Design the long link between two 12 mm shafts in a robot's forearm. Their ends face each other 657 mm apart, each with a male spline of module 0.5 and 21 teeth, 14 mm long, and an 8 mm neck behind. The link turns at up to 4,400 rpm with 11 N m, inside a steel tube of 21.02 mm bore and 30 mm outside that turns at a different speed and is held only near its ends, 763 mm apart. Two 15 × 21 × 4 ball bearings can ride on it and slide in that bore, at 312 and 642 mm from the rear shaft's end face. The front shaft is pushed in without being seen. It must be free to shift slightly endways. Quantity: 800 a year.

Between its splines alone, a tube of 15 mm outside and 9.5 inside, 699 mm long, whirls at (π/2) × 5,170 × 0.00444 / 0.699² = 74 Hz, or 4,400 rpm: exactly where it runs. With the two bearings the longest free span is about 333 mm, and the figure for the link alone rises above 19,000. But the bearings ride in the outer tube, which bends too: the two together whirl at (π/2) × 5,170 × 0.00833 / 0.763² = 116 Hz, or about 7,000 rpm. That is the true limit, 1.6 times the running speed.

I turn it from C45. The length from just behind the first bearing to just past the second is ground to 15.01 mm for a press fit; both ends are 14.95, so each bearing slides freely to its seat from its own end. The splines are cut from both ends, each behind a plain mouth of 11.8 mm, 7 mm deep, that finds the shaft before the teeth do. The teeth's roots, 11.7 mm across, leave about 1.6 mm of wall, which sees 11,000 / 410 = 27 MPa. Beyond the teeth the 9.52 mm bore stops each shaft, with 0.3 mm of end play.

No broach can pass the shoulder of that bore, so the splines are slotted. Teeth that ended dead against the shoulder would leave the tool no room to run out, and couldn't be cut. So the last 3 mm of each spline, next to the shoulder, is a groove 12 mm across. That leaves 11.3 mm of teeth, with 9 MPa on their flanks, and the wall at the groove sees 11,000 / 384 = 29 MPa.

CAD program (build123d, mm):

```python
"""J6 drive tube, along z. The rear shaft's end face lies at z = 398, the front shaft's at z = 1055."""

import math
from collections import namedtuple
from build123d import *

FOREARM_LENGTH = 1295
RUN_PLAY, BOND_PLAY = 0.05, 0.02        # off a shaft that runs; off one that is set in retaining compound
PRESS = 0.01
DOWEL_SLOT = 0.6                        # how much longer than wide a reducer's slot for its dowel is
SHIM = 0.5                              # DIN 988, chosen on the bench to set each bevel gear's contact and backlash
REAMED, UNDER_REAMER, DRILL_POINT = 0.2, 0.55, 0.3      # what a reamer takes off; how much deeper its hole is drilled; the point, of the diameter
PITCH = {4: 0.7, 5: 0.8, 6: 1, 8: 1.25, 10: 1.5, 12: 1.75, 16: 2, 20: 2.5}
TAP_DRILL = {4: 3.3, 5: 4.2, 6: 5, 8: 6.8, 10: 8.5, 12: 10.2, 16: 14, 20: 17.5}
KEY_SECTION = {4: (4, 2.5), 6: (6, 3.5), 8: (7, 4), 10: (8, 5)}                                                        # DIN 6885: height, depth in the shaft; hollow shafts take a smaller key
BALL_BEARING = {"6000": (10, 26, 8), "6001": (12, 28, 8), "6005": (25, 47, 12), "6702": (15, 21, 4), "6706": (30, 37, 4),
                "6801": (12, 21, 5), "6805": (25, 37, 7), "6813": (65, 85, 10), "6818": (90, 115, 13), "duplex": (20, 37, 18)}
Holes = namedtuple("Holes", "way spots d depth thread head sunk ream crossed slot", defaults=(0, 0, 0, False, False, None))
Key = namedtuple("Key", "shaft w length z")                         # on the +x side of a shaft along z
Spur = namedtuple("Spur", "module teeth z0 z1")
Bevel = namedtuple("Bevel", "teeth mate face")


def point(axis, level, u=0, v=0):
    """The point at a level along an axis; u and v are the other two coordinates, in their order."""
    return Vector({"x": (level, u, v), "y": (u, level, v), "z": (u, v, level)}[axis])


def toward(way):
    return point(way[1], 1 if way[0] == "+" else -1)


def polar(r, angle, at=(0, 0)):
    return at[0] + r * math.cos(math.radians(angle)), at[1] + r * math.sin(math.radians(angle))


def spaced(count, first=0):
    return [first + 360 * k / count for k in range(count)]


def holes(way, level, spots, d, depth, **more):
    return Holes(toward(way), [point(way[1], level, *spot) for spot in spots], d, depth, **more)


def threads(way, level, spots, d, length, depth=0, **more):
    return holes(way, level, spots, TAP_DRILL[d], depth or length + 2 * PITCH[d], thread=(d, length), **more)


def outline(axis, level, corners, r=0, inset=0):
    """A sketch across an axis. Corners are rounded to r, or to their own third number."""
    plane = {"x": Plane.YZ.offset(level), "y": Plane.XZ.offset(-level), "z": Plane.XY.offset(level)}[axis]
    with BuildSketch(plane) as sketch:
        Polygon(*[corner[:2] for corner in corners], align=None)
        if inset:
            offset(amount=-inset, kind=Kind.INTERSECTION)
        for corner in corners:
            radius = corner[2] if len(corner) > 2 else r
            if radius:
                fillet(sketch.vertices().sort_by_distance((*corner[:2], 0))[0], max(radius - inset, min(radius, 3)))
    return sketch.sketch


def round_ends(builder, axis, edges):
    for end, radius in zip((0, -1), edges):
        if radius:
            fillet(builder.faces().sort_by(Axis((0, 0, 0), point(axis, 1)))[end].edges(), radius)


def prism(axis, a, b, corners, r=0, edges=(0, 0), inset=0):
    """An outline extruded from a up to b, with the edges of its two ends rounded."""
    with BuildPart() as feature:
        extrude(outline(axis, a, corners, r, inset), amount=b - a, dir=point(axis, 1))
        round_ends(feature, axis, edges)
    return feature.part


def turned(profile, plane=Plane.XY):
    """A profile of (radius, height) revolved about a plane's normal."""
    with BuildPart() as feature:
        with BuildSketch(Plane(plane.origin, plane.x_dir, -plane.y_dir)):
            Polygon(*profile, align=None)
        revolve(axis=Axis(plane.origin, plane.z_dir))
    return feature.part


def cut(*bodies):
    add(list(bodies), mode=Mode.SUBTRACT)


def slot(plane, width, depth):
    with BuildPart() as feature:
        with BuildSketch(plane):
            SlotOverall(width + DOWEL_SLOT, width)
        extrude(amount=-depth)
    return feature.part


def drill(*groups):
    for group in groups:
        if group.slot:
            cut(*[slot(Plane(spot, group.slot, group.way), group.d, group.depth) for spot in group.spots])
            continue
        r = group.d / 2
        wall = [(r, -group.depth), (r, 0)]
        if group.thread:
            d, length = group.thread
            wall = [(r, -group.depth), (r, -length), (d / 2, -length), (d / 2, 0)]
        if group.ream:
            wall = [(r - REAMED / 2, -group.depth - UNDER_REAMER), (r - REAMED / 2, -group.depth), *wall]
        if group.head:
            wall += [(group.head / 2, 0), (group.head / 2, group.sunk)]
        profile = [(0, wall[0][1] - (group.ream or group.crossed) * DRILL_POINT * 2 * wall[0][0]), *wall, (0, group.sunk)]
        cut(*[turned(profile, Plane(spot, z_dir=group.way)) for spot in group.spots])


def key_shape(key, length, tight=0):
    """A key's outline, from its seat in the shaft outward."""
    with BuildPart() as feature:
        with BuildSketch(Plane((key.shaft / 2 - KEY_SECTION[key.w][1], 0, key.z), (0, 0, 1), (1, 0, 0))):
            SlotOverall(key.length, key.w - tight)
        extrude(amount=length)
    return feature.part


Motor = namedtuple("Motor", "side corners flange circle bolt pilot shaft shoulder tip stator brake encoder drum rated peak grams key")
SMALL = Motor(90, 108, 10, 90, 6, 70, 12, 16, 39, 96, 126, 160, 46, 4, 11, 4200, Key(12, 4, 16, 27.5))
Reducer = namedtuple("Reducer", "spigot steps bearings output back shaft key ratio rated grams over", defaults=(PRESS,))
J4_REDUCER = Reducer((64, 8), [(84, 64)], (54, 67, 6, 52, 14), (60, 70, 22.5), -4, (15, 22, -54, 50), Key(44, 6, 10, -48), 53, 400, (4200, 4400, 800, 430))
J4_SEAT = 180
J4_OUT = J4_SEAT + J4_REDUCER.output[1]
SPUR_BACKLASH = 0.04
BEVEL_MODULE = 2.5
BEVEL_ADDENDUM = 0.8 * BEVEL_MODULE
TRANSFER = Spur(2, 23, 5, 15)
MITRE = Bevel(14, 14, 7)
SPLINE_MODULE, SPLINE_PLAY, HOB_RUN_OUT = 0.5, 0.02, 8                  # involute splines, centred on their flanks
LARGE_SPLINE, SMALL_SPLINE = 44, 21                                     # teeth
WRIST_MOTOR_SEAT = 84
WRIST_FACE = -170
FOREARM_END = FOREARM_LENGTH + WRIST_FACE
GEAR_BOX_FLOOR = 78
TRANSFER_Y = GEAR_BOX_FLOOR + 0.3                                                         # the J6 pinion's bearings stand proud, so that the keepers clamp them
CROSS_SHAFT_END = TRANSFER_Y + TRANSFER.z1 + 0.05
J6_WHEEL_X = WRIST_MOTOR_SEAT + SMALL.shoulder
TAIL_SPACER = 2
TAIL_PITCH = BALL_BEARING["6801"][2] + TAIL_SPACER
J6_TAIL_X = J6_WHEEL_X - SHIM - BALL_BEARING["6801"][2] - TAIL_PITCH
STEADY_X = FOREARM_END - 9
CROSS_SEAT = TRANSFER_Y - 1 - BALL_BEARING["6001"][2]


def broken(profile, *corners, size=0.5):
    """The profile with a chamfer at each corner that is listed by its number."""
    points = [Vector(p) for p in profile]
    result = []
    for k, p in enumerate(points):
        ends = [p + (points[n % len(points)] - p).normalized() * size for n in (k - 1, k + 1)] if k in corners else [p]
        result += [(end.X, end.Y) for end in ends]
    return result


SHAFT_BEARING_X = J4_OUT + 7
ADAPTER_FLOOR = J4_OUT + 24
Circlip = namedtuple("Circlip", "bore groove thick z")             # DIN 472; z: the flank that bears
SLEEVE_CLIP = Circlip(BALL_BEARING["6805"][1], 39, 1.5, SHAFT_BEARING_X + BALL_BEARING["6805"][2])
MITRE_BACK = 27.5
CAP_NOSE = -MITRE_BACK - SHIM
PRESSURE_ANGLE = math.radians(20)


def half_tooth(module, teeth, backlash, r):
    """Half the angle that an involute tooth fills at a radius."""
    base = module * teeth / 2 * math.cos(PRESSURE_ANGLE)
    slope = math.acos(min(base / r, 1))
    return math.degrees((math.pi * module / 2 - backlash) / (module * teeth) + math.tan(PRESSURE_ANGLE) - PRESSURE_ANGLE - math.tan(slope) + slope)


def tip_radius(spur):
    return spur.module * (spur.teeth / 2 + 1)


def spur_gaps(spur, backlash=SPUR_BACKLASH):
    """The room between the teeth; a tooth stands on +x."""
    pitch = spur.module * spur.teeth / 2
    root, tip = pitch - 1.25 * spur.module, tip_radius(spur) + 0.1 * spur.module
    foot = max(root + 0.35 * spur.module, pitch * math.cos(PRESSURE_ANGLE))
    half = lambda r: 180 / spur.teeth - half_tooth(spur.module, spur.teeth, backlash, r)
    flank = [(r, half(r)) for r in (foot, (foot + tip) / 2, tip)]
    low = (root, half(root) - math.degrees((0.25 if spur.teeth < 35 else 0.15 if spur.teeth < 50 else 0.1) * spur.module / root))
    with BuildSketch(Plane.XY.offset(spur.z0 - 0.5)) as gaps:
        with BuildSketch(mode=Mode.PRIVATE) as gap:
            with BuildLine():
                for side in (-1, 1):
                    ThreePointArc(*[polar(r, side * a) for r, a in flank])
                    knee = [polar(root + 0.35 * spur.module, side * flank[0][1])] if foot > root + 0.45 * spur.module else []
                    Polyline(polar(foot, side * flank[0][1]), *knee, polar(low[0], side * low[1]))
                    Line(polar(tip, side * flank[2][1]), (tip + 1, 0))
                Line(polar(root, -low[1]), polar(root, low[1]))
            make_face()
        with PolarLocations(0, spur.teeth, 180 / spur.teeth):
            add(gap.sketch)
    return gaps.sketch


def spline(teeth, z0, z1):
    return Spur(SPLINE_MODULE, teeth, z0, z1)


def spline_sizes(teeth):
    """Diameters: the shaft's tips, the neck that the hob runs out in, and the hub's bore."""
    return SPLINE_MODULE * (teeth + 2), SPLINE_MODULE * (teeth - 2.5) - 0.15, SPLINE_MODULE * (teeth - 2) + 0.02


def spline_outline(teeth):
    """The section that is slotted out of a hub."""
    flank = [(r, half_tooth(SPLINE_MODULE, teeth, 0, r)) for r in (SPLINE_MODULE * (teeth / 2 + height) for height in (-1.1, -0.3, 0.4, 1.2))]
    return [polar(r, angle + side * half) for angle in spaced(teeth) for side in (-1, 1) for r, half in flank[::-side]]


def cut_spline(teeth, hub=False):
    if hub:
        cut(prism("z", teeth.z0, teeth.z1, spline_outline(teeth.teeth)))
    else:
        with BuildPart(mode=Mode.PRIVATE) as gaps:
            extrude(spur_gaps(teeth, SPLINE_PLAY), amount=teeth.z1 - teeth.z0 + 1)
        cut(gaps.part)


def cone_point(bevel, height, toe=False):
    """(radius, z) at a height over the pitch cone, at the heel or the toe. The apex is the origin, and the gear lies below it."""
    cone = math.atan2(bevel.teeth, bevel.mate)
    length = BEVEL_MODULE * math.hypot(bevel.teeth, bevel.mate) / 2
    share = 1 - toe * bevel.face / length
    return share * (length * math.sin(cone) + height * math.cos(cone)), share * (height * math.sin(cone) - length * math.cos(cone))


SHAFT_D, SLEEVE_D, NEEDLE, NEEDLE_SEAL = 12, 25, (12, 16, 10), 3
JOURNAL = 11.995
NEEDLE_BORE = 15.985
SMALL_TIPS, SMALL_NECK, SMALL_HUB = spline_sizes(SMALL_SPLINE)
J5_ENGAGED, J6_ENGAGED = 20, 14                             # unequal, so that the wrist's two splines are found one after the other
PINION_TAIL = -200
J5_TAIL_SPLINE = spline(LARGE_SPLINE, PINION_TAIL, PINION_TAIL + J5_ENGAGED)
SMALL_KEY = Key(SHAFT_D, 4, 8, 0)
MITRE_TOE = cone_point(MITRE, BEVEL_ADDENDUM, True)
Shaft = namedtuple("Shaft", "z0 steps splines keys bore ends holes lead track", defaults=((), 0, (), (), 0, ()))
SLEEVE_TRACK = (SLEEVE_CLIP.z, ADAPTER_FLOOR + 4)
SLEEVE_LEAD = 6                                             # 20 degrees: it centres the adapter's bearing, and opens the lip of the seal behind that
J5_WHEEL_X, J5_STUB_END, J6_STUB_END, J6_STUB_TAIL = 113.1, 365, 398, -240
TUBE_MOUTH, TUBE_END_PLAY = HOB_RUN_OUT - 1, 0.3            # a plain mouth leads each stub in before the teeth meet
TUBE_GROOVE = (12, 3)                                       # across and wide: the slotting tool runs out in it, at the shoulder behind the teeth
J5_TUBE = (J5_STUB_END - J5_ENGAGED - TUBE_MOUTH, FOREARM_LENGTH + J5_TAIL_SPLINE.z1 + TUBE_MOUTH)
J6_TUBE = (J6_STUB_END - J6_ENGAGED - TUBE_MOUTH, FOREARM_LENGTH + J6_STUB_TAIL + J6_ENGAGED + TUBE_MOUTH)
J6_STEADIES = (710, 1040)                                   # bearings that slide into the J5 tube's honed bore: both tubes whirl far above their 4,400 rpm
MITRE_KEY, SEAT_D = SMALL_KEY._replace(z=-21), SHAFT_D + PRESS


def splined_end(teeth, end, length):
    """The last two steps of a shaft that ends in a spline."""
    tips, neck, _ = spline_sizes(teeth)
    return [(neck, end - length), (tips, end)]


def drive_tube(span, steps, teeth, engaged):
    tips, _, hub = spline_sizes(teeth)
    depth = TUBE_MOUTH + engaged + TUBE_END_PLAY - TUBE_GROOVE[1] / 2       # the tool stops in the middle of its groove
    return Shaft(span[0], steps, [spline(teeth, span[0], span[0] + depth), spline(teeth, span[1] - depth, span[1])], bore=hub, ends=[(tips + 0.3, TUBE_MOUTH)] * 2)


CROSS_ENGAGED = CROSS_SHAFT_END - TRANSFER_Y - HOB_RUN_OUT
SHAFTS = {
    "J5 input shaft": Shaft(J5_WHEEL_X, [(SLEEVE_D + PRESS, J5_WHEEL_X + 11), (SLEEVE_D - BOND_PLAY, J5_STUB_END - J5_ENGAGED - HOB_RUN_OUT), *splined_end(LARGE_SPLINE, J5_STUB_END, J5_ENGAGED)],
                            [spline(LARGE_SPLINE, J5_STUB_END - J5_ENGAGED, J5_STUB_END)], [Key(SLEEVE_D, 4, 8, J5_WHEEL_X + 5)], 15, [(NEEDLE_BORE, NEEDLE[2]), (NEEDLE_BORE, NEEDLE[2] + NEEDLE_SEAL)],
                            lead=SLEEVE_LEAD, track=SLEEVE_TRACK),
    "J6 input shaft": Shaft(J6_TAIL_X, [(SEAT_D, J6_WHEEL_X + 11), (JOURNAL, J6_STUB_END - J6_ENGAGED - HOB_RUN_OUT), *splined_end(SMALL_SPLINE, J6_STUB_END, J6_ENGAGED)],
                            [spline(SMALL_SPLINE, J6_STUB_END - J6_ENGAGED, J6_STUB_END)], [SMALL_KEY._replace(z=J6_WHEEL_X + 5)]),
    "J6 wrist shaft": Shaft(J6_STUB_TAIL, [(SMALL_TIPS, J6_STUB_TAIL + J6_ENGAGED), (SMALL_NECK, J6_STUB_TAIL + J6_ENGAGED + HOB_RUN_OUT), (JOURNAL, -MITRE_BACK), (SEAT_D, MITRE_TOE[1])],
                            [spline(SMALL_SPLINE, J6_STUB_TAIL, J6_STUB_TAIL + J6_ENGAGED)], [MITRE_KEY]),
    "Cross shaft": Shaft(CAP_NOSE - 9, [(SEAT_D, MITRE_TOE[1]), (13.5, CROSS_SEAT), (SHAFT_D - BOND_PLAY, TRANSFER_Y), *splined_end(SMALL_SPLINE, CROSS_SHAFT_END, CROSS_ENGAGED)],
                         [spline(SMALL_SPLINE, CROSS_SHAFT_END - CROSS_ENGAGED, CROSS_SHAFT_END)], [MITRE_KEY], holes=[threads("+z", CROSS_SHAFT_END, [(0, 0)], 5, 10.2)]),
    "J5 drive tube": drive_tube(J5_TUBE, [(30, STEADY_X - 4), (30 - RUN_PLAY, J5_TUBE[1])], LARGE_SPLINE, J5_ENGAGED),
    "J6 drive tube": drive_tube(J6_TUBE, [(15 - RUN_PLAY, J6_STEADIES[0] - 1), (15 + PRESS, J6_STEADIES[1] + 5), (15 - RUN_PLAY, J6_TUBE[1])], SMALL_SPLINE, J6_ENGAGED),
}


def shaft_steps(shaft):
    """Each length of a shaft: (diameter, from, to)."""
    return [(d, z0, z1) for (d, z1), z0 in zip(shaft.steps, [shaft.z0, *[end for _, end in shaft.steps]])]


def lead_cone(shaft):
    """(radius, z) of the cone's two ends: on the seat, and in the neck."""
    (seat, shoulder), (neck, _) = shaft.steps[-3:-1]
    return [(seat / 2, shoulder - shaft.lead), (neck / 2, shoulder)]


def shaft_profile(shaft):
    outside, z1 = [(d / 2, z) for d, *span in shaft_steps(shaft) for z in span], shaft.steps[-1][1]
    if shaft.lead:
        outside[-5:-3] = lead_cone(shaft)
    last = len(outside) - 1
    if not shaft.ends:
        return broken([*outside, (0, z1), (0, shaft.z0)], 0, last, size=0.8)
    (d0, deep0), (d1, deep1), r = *shaft.ends, shaft.bore / 2
    inside = [(d1 / 2, z1), (d1 / 2, z1 - deep1), (r, z1 - deep1), (r, shaft.z0 + deep0), (d0 / 2, shaft.z0 + deep0), (d0 / 2, shaft.z0)]
    return broken(outside + inside, 0, last, last + 1, last + 6, size=0.5)


shaft = SHAFTS["J6 drive tube"]

with BuildPart() as piece:
    add(turned(shaft_profile(shaft)))
    drill(*shaft.holes)
    for key in shaft.keys:
        cut(key_shape(key, 5, PRESS))
    for teeth in shaft.splines:
        cut_spline(teeth, hub=not shaft.keys)
    for z in (shaft.splines[0].z1, shaft.splines[1].z0):
        r, half = TUBE_GROOVE[0] / 2, TUBE_GROOVE[1] / 2
        cut(turned([(0, z - half), (r, z - half), (r, z + half), (0, z + half)]))

result = piece.part
```
